Design the end roller of a floor roller's head; each tool has two, so 3,000 a year. It presses fresh floor covering and runs along skirtings.

It turns on a fixed 16 mm steel axle whose centre is 25 mm above the floor. Measuring outward from the painted leg that holds the axle: the leg's flat face is at 0, and a 25 mm washer, 1.5 mm thick, sits on the axle's end with its inner face at 98.5 mm. A screw head, 10 mm across and 6 mm high, stands on the washer. The axle can float 1.5 mm either way. Leave 1.5 mm of end play between leg and washer with the axle central.

The roller should press the floor out past all that metal, and nothing metal may touch the skirting. Only a small area may rub on the leg's paint. The load is 115 N at worst, at walking pace, from 5 to 40 °C. There can be no grease, and it gets washed. Keep it light, as the tool is carried by hand.

Acetal runs dry on steel, shrugs off water and is light, so the roller is its own bearing. With walls of nearly 17 mm it is too thick to mould well, so it is turned from rod, skin and bore in one chucking to run true.

The axle height gives a 50 mm diameter. The bore is 16.5 mm, which leaves 0.5 mm of play.

The body is 110 mm long and stands off the leg on a 1 mm hub, 24 mm across at its base, so the rim never touches the paint. A recess 26.5 mm across and 14 mm deep takes the washer and screw. Its floor is 97 mm from the leg, which leaves the 1.5 mm of play. With the axle floated fully out, the screw head reaches 107.5 mm and the roller's end 111 mm, so only plastic meets the skirting.

The rim edges have a 1 mm radius, so that they leave no line in the covering.

The model, in CadQuery:

```python
"""Outer roller. z points outward from the body's inner end; the hub's face, which meets the leg, is at z = -1."""

import cadquery as cq

ROLLER_D = 50
ROLLER_L = 110
ROLLER_EDGE = 1  # radius, so that the ends leave no line in the covering
HUB_D, HUB_H = 24, 1  # thrust face that keeps the rim off the leg
BORE_D = 16.5  # dry plain bearing on stock bar
BORE_CHAMFER = 0.5
RECESS_D = 26.5
RECESS_DEPTH = 14

roller = (
    cq.Workplane("XY")
    .circle(ROLLER_D / 2)
    .extrude(ROLLER_L)
    .edges("%CIRCLE")
    .fillet(ROLLER_EDGE)
    .faces("<Z")
    .workplane()
    .circle(HUB_D / 2)
    .extrude(HUB_H, taper=45)
)

roller = (
    roller.faces(">Z")
    .workplane()
    .cboreHole(BORE_D, RECESS_D, RECESS_DEPTH)  # sinks washer and screw below the end face
    .faces("<Z")
    .edges(cq.selectors.RadiusNthSelector(0))
    .chamfer(BORE_CHAMFER)
    .faces(">Z")
    .edges(cq.selectors.RadiusNthSelector(0))
    .chamfer(BORE_CHAMFER)
)

result = roller
```
